Three leads, up to 1.8 mm thick, have to get from a motor's coils to a socket beside the brake without touching the brake's armature, which is 70 mm across and turns at 5,500 rpm. Along the axis from the part's front end, in mm: resin is poured up to 3.5, the armature runs from 15.7 to 19.7, the brake's 70 body begins at 20, and the socket, 11.7 wide and 5 thick, starts at 31 with its middle 40.3 from the axis and has ears, 2 long and 3 high, centred at 35. The leads rise at radius 40, at -20°, 0° and 20°, the housing's bore is 90.4, it gets up to 140 °C there, and 8,000 are needed a year.

The part is a shield and a socket holder in one, moulded in PPS-GF40, which keeps its shape at 140 °C. It is an open trough, so leads are laid in from outside and the die needs no slides.

The underside is curved to a 36.5 mm radius, 1.5 mm clear of the armature. The floor is 1.2 mm thick. The walls are 1.5 mm thick at the foot's floor, and thin with their draft to 0.9 mm at the top where they slant in toward the socket. Their tops lie 44 mm from the axis, inside the 45.2 mm of the bore.

At the foot the trough is 32 mm wide inside, since the outer leads rise 13.7 mm to each side. It then narrows to the socket's 11.7 mm for the last 11 of its 40 mm. There the floor is flat, 37.8 mm from the axis, so the socket lies level. Notches take its ears, so pushing in a plug can't shift it. The first 3.5 mm set in the resin and hold the channel.

The part in CadQuery (millimetres):

```python
"""Lead channel. It lies beside the z axis, open toward +x. Its foot is potted in; its floor shields the leads from the brake's armature."""

import math

import cadquery as cq

SHEETS = 90
SHEET_T = 0.35
STACK_AT, STACK_L = 35, SHEETS * SHEET_T
FENCE_H = 6.5
CHANNEL_AT, CHANNEL_L, CHANNEL_R, CHANNEL_TOP_R = STACK_AT + STACK_L + FENCE_H, 40, 36.5, 44
CHANNEL_FLOOR_T, CHANNEL_WALL, CHANNEL_FOOT_W, CHANNEL_FOOT_L, CHANNEL_NECK_L, CHANNEL_DRAFT = 1.2, 1.6, 32, 13, 11, 1
STATOR_PLUG = (3, 3.5, 5, 20, 7, 7)
EAR_Z, EAR_L, EAR_H = 16, 2, 3  # a stator socket's ears lie in notches of its channel
SOCKET_MOUTH_AT = 124
STATOR_SOCKET_R = 40.3


def drafted(x, corners, length, draft):
    """A solid from the outline (y, z) at x, toward +x. It narrows with a positive draft."""
    near = cq.Wire.makePolygon([cq.Vector(x, y, z) for y, z in corners], close=True)
    far = near.offset2D(-length * math.tan(math.radians(draft)), "intersection")[0]
    far = far.translate(cq.Vector(length, 0, 0))
    return cq.Workplane(obj=cq.Solid.makeLoft([near, far], True))


def plug_width(connector):
    poles, pitch = connector[:2]
    return poles * pitch + 1.2


base = CHANNEL_R - 5
neck, pad_x = plug_width(STATOR_PLUG), STATOR_SOCKET_R - STATOR_PLUG[2] / 2


def plan_view(wall, past):
    side = [
        (CHANNEL_FOOT_W / 2 + wall, -past),
        (CHANNEL_FOOT_W / 2 + wall, CHANNEL_FOOT_L),
        (neck / 2 + wall, CHANNEL_L - CHANNEL_NECK_L),
        (neck / 2 + wall, CHANNEL_L + past),
    ]
    return side + [(-y, z) for y, z in side[::-1]]


barrel = cq.Workplane("XY", origin=(0, 0, -2))
ring = barrel.circle(CHANNEL_TOP_R).circle(CHANNEL_R).extrude(CHANNEL_L + 4)
core = cq.Workplane("XY", origin=(0, 0, -2)).circle(CHANNEL_R + CHANNEL_FLOOR_T).extrude(CHANNEL_L + 4)

# the flat that the socket lies on
pad = (
    cq.Workplane("YZ", origin=(pad_x, 0, 0))
    .center(0, CHANNEL_L - CHANNEL_NECK_L + 1 + CHANNEL_NECK_L)
    .rect(2 * neck, 2 * CHANNEL_NECK_L)
    .extrude(-2)
)
room = drafted(base, plan_view(0, 1), 14, -CHANNEL_DRAFT).cut(core).cut(pad)

ear_z, ear_w = SOCKET_MOUTH_AT - EAR_Z - CHANNEL_AT, EAR_L + 0.1
notch = drafted(
    STATOR_SOCKET_R - EAR_H / 2 - 0.1,
    [
        (-neck, ear_z - ear_w / 2),
        (neck, ear_z - ear_w / 2),
        (neck, ear_z + ear_w / 2),
        (-neck, ear_z + ear_w / 2),
    ],
    6,
    -CHANNEL_DRAFT,
)

result = (
    drafted(base, plan_view(CHANNEL_WALL, 0), 14, CHANNEL_DRAFT)
    .intersect(ring)
    .cut(room)
    .cut(notch)
)
```
